A nose camera on a quadcopter is tilted by hand from level to 45° up, and this part holds its right side. Taking the axis of a 6 mm knurled post and the floor at its foot as datum, the camera's tilt axis lies 8 mm behind and 14.55 mm up, and its side face, with an M2 thread 4.5 mm deep, is 8 mm inboard; the case is 14 mm high, centred on that axis, and reaches 4 mm ahead of it and 5 mm behind. The part goes on the post from above before a plate closes 29 mm over the floor, must keep the camera's angle through knocks and vibration, and is needed 500 times a year.

A sleeve on the post, a short web and a flat cheek against the case make the shortest path, and they print upright in one piece. At 500 a year a mould isn't needed.

PA12 is stiff, so the sleeve has to spring. Its bore is 5.9 mm on the 6 mm post, with a 1.25 mm wall, a 0.8 mm slit and a lead-in at each end to ride over the knurl.

The cheek is 4 mm thick. An M2 × 8 screw with a washer goes through its 2.3 mm hole and still finds 3.7 mm of thread, and clamping the cheek on the case holds the angle.

A ledge reaches 1.6 mm under the case. Its ridge is 7 mm below the tilt axis and 7 × tan 22.5° = 2.9 mm ahead of it, so the case's underside meets the same ridge at 0° and at 45° and is free between. A heel behind the case backs up the level stop.

The part in OpenSCAD (millimetres):

```openscad
// Camera mount right. A sleeve for a nose standoff, with the cheek that the camera is screwed to. The origin is on the standoff's axis.

$fn = 96;
eps = 0.01;

PLATE_T = 3;
BUTTON_H = 1.65;  // the craft stands on the ISO 7380 heads under its bottom plate
Z_BOTTOM = BUTTON_H;
Z_ARM = Z_BOTTOM + PLATE_T;
NOSE_POST = [-59, 15];
PIVOT = [-51, 19.2];
TILT_MAX = 45;
CAMERA_W = 14;
CAMERA_BACK = 5;
PIVOT_HOLE = 2.3;
MOUNT_D = 8.4;
MOUNT_BORE = 5.9;
MOUNT_H = 20.6;
CHEEK_W = 7;
CHEEK_T = 4;
WEB_T = 2;
// a slit lets the stiff sleeve spring over its standoff's knurl, 0.4 at most, and slide at under 50 N
SLEEVE_SLIT = 0.8;
SLEEVE_LEAD = 0.4;
// a ledge under the camera and a heel behind it end its tilt
STOP_W = 1.6;
HEEL_T = 3;

x = PIVOT[0] - NOSE_POST[0];
z = PIVOT[1] - Z_ARM;
face = CAMERA_W / 2 - NOSE_POST[1];
half = CAMERA_W / 2;
ridge = x - half * tan(TILT_MAX / 2);
heel = x + CAMERA_BACK;

// The points of a quarter arc or any other, from one angle to another.
function arc(center, r, from, to, steps = 24) =
    [for (k = [0 : steps]) let (a = from + (to - from) * k / steps) center + r * [cos(a), sin(a)]];

// What is cut out of a printed sleeve: its bore, led in at both ends, and its slit.
module sleeve_bore(height, slit_angle) {
    r = MOUNT_BORE / 2;
    rotate_extrude()
        polygon([
            [0, -eps], [r + SLEEVE_LEAD, -eps], [r + SLEEVE_LEAD, 0],
            [r, 2 * SLEEVE_LEAD], [r, height - 2 * SLEEVE_LEAD],
            [r + SLEEVE_LEAD, height], [r + SLEEVE_LEAD, height + eps], [0, height + eps]
        ]);
    rotate([0, 0, slit_angle])
        translate([0, -SLEEVE_SLIT / 2, -eps])
            cube([MOUNT_D / 2 + 0.1, SLEEVE_SLIT, height + 2 * eps]);
}

// The sleeve, the cheek and the web between them, seen from above.
module plan() {
    circle(d = MOUNT_D);
    translate([x, face + CHEEK_T / 2])
        offset(r = 0.8)
            square([CHEEK_W + 2 - 1.6, CHEEK_T - 1.6], center = true);
    polygon([
        [0, WEB_T], [-WEB_T, 0],
        [x - CHEEK_W / 2 - 1, face + 1], [x - CHEEK_W / 2 + 1, face + CHEEK_T]
    ]);
}

// The side view, with the cheek's upper corner rounded.
module side() {
    r = CHEEK_W / 2;
    right = x + CHEEK_W / 2 + 1;
    polygon(concat(
        [[-MOUNT_D, -eps], [right, -eps]],
        arc([right - r, MOUNT_H - r], r, 0, 90),
        [[-MOUNT_D, MOUNT_H]]
    ));
}

// The ledge and the heel, seen from the side.
module stop() {
    polygon(concat(
        [[x - CHEEK_W / 2 - 1, 0], [heel + HEEL_T, 0]],
        arc([heel + HEEL_T - 1, z - half / 2 - 1], 1, 0, 90),
        [[heel, z - half / 2]],
        arc([heel - 1, z - half - 2.5 + 1], 1, 0, -90),
        [[ridge + 2.5, z - half - 2.5], [ridge, z - half], [x - CHEEK_W / 2 - 1, z - half]]
    ));
}

difference() {
    union() {
        difference() {
            intersection() {
                linear_extrude(MOUNT_H) plan();
                rotate([90, 0, 0])
                    linear_extrude(2 * NOSE_POST[1], center = true) side();
            }
            sleeve_bore(MOUNT_H, 5);
        }
        translate([0, face + 1, 0])
            rotate([90, 0, 0])
                linear_extrude(STOP_W + 1) stop();
    }
    translate([x, 0, z])
        rotate([90, 0, 0])
            cylinder(d = PIVOT_HOLE, h = 3 * NOSE_POST[1], center = true);
}
```
